Under the top of a steel shroud a round guard plate keeps fingers away from a spinning water jet rotor. Water must still flow in over it. This part holds the guard at its distance.

- Above: a flat steel plate, 80 mm across, with two ears. Below: the guard, 236 mm across. The gap between them shall be 4 mm.
- Two M4 screws clamp the stack, 59 mm from the rotor's axis, at −30° and 150°.
- A fixed round body, 56 mm in diameter, passes through the middle and is withdrawn downward for service.
- Four inlet ports of 46 mm, centred at x ±59, y ±59 mm from the axis, must not be covered.
- Load: only the screws' clamping and the wash of the water.
- Seawater, years of immersion.
- Two per robot, 60 a year.

Two loose spacers would fill the gap, but they would drop out whenever the screws are drawn. One ring with two ears stays round the central body and supports the guard near its middle as well.

It is laser-cut from 4 mm acetal sheet, so the sheet's thickness is the gap and nothing needs machining. Acetal takes up little water and doesn't corrode against the steel.

The bore is 57 mm, for 0.5 mm of air round the body. The ring is 80 mm outside, like the plate above it, and stays well inside the ports, which begin about 60 mm from the axis.

Only the ears reach out to the screws. They are 14 mm wide round 4.5 mm holes, and pass the nearest ports by about 0.5 mm.

CAD program (FreeCAD, mm):

```python
"""Baffle shim."""

import math
import FreeCAD as App
import Part
from FreeCAD import Vector

CLEAR = {3: 3.4, 4: 4.5, 5: 5.5, 6: 6.6, 8: 9, 10: 11}


def polar(r, angle):
    return r * math.cos(math.radians(angle)), r * math.sin(math.radians(angle))


def circle_of(r, count, start=0):
    return [polar(r, start + 360 * k / count) for k in range(count)]


def slot(length, width, z, t):
    """Slot along x, centred on the z axis, length between its end centres."""
    x, r = length / 2, width / 2
    a, b = Vector(-x, -r, z), Vector(x, -r, z)
    c, d = Vector(x, r, z), Vector(-x, r, z)
    wire = Part.Wire([
        Part.LineSegment(a, b).toShape(),
        Part.Arc(b, Vector(x + r, 0, z), c).toShape(),
        Part.LineSegment(c, d).toShape(),
        Part.Arc(d, Vector(-x - r, 0, z), a).toShape(),
    ])
    return Part.Face(wire).extrude(Vector(0, 0, t))


SHEET_T = 4
SHROUD_TOP = 128
SHROUD_T = 2
STIFFENER_SCREWS, STIFFENER_D = circle_of(59, 2, -30), 80
SHIM_T = 4
SWIVEL_D = 56
SWIVEL_TOP = SHROUD_TOP - SHROUD_T - SHEET_T

SHIM_Z = SWIVEL_TOP - SHIM_T
d = STIFFENER_D
bore = SWIVEL_D + 1
z = SHIM_Z
t = SHIM_T
holes = CLEAR[4]

sx, sy = STIFFENER_SCREWS[0]
plate = Part.makeCylinder(d / 2, t, Vector(0, 0, z))
plate = plate.fuse(slot(2 * math.hypot(sx, sy), 14, z, t)).removeSplitter()
plate.rotate(Vector(0, 0, 0), Vector(0, 0, 1), math.degrees(math.atan2(sy, sx)))

plate = plate.cut(Part.makeCylinder(bore / 2, t + 2, Vector(0, 0, z - 1)))
for x, y in STIFFENER_SCREWS:
    plate = plate.cut(Part.makeCylinder(holes / 2, t + 2, Vector(x, y, z - 1)))

result = plate
Part.show(result)
```
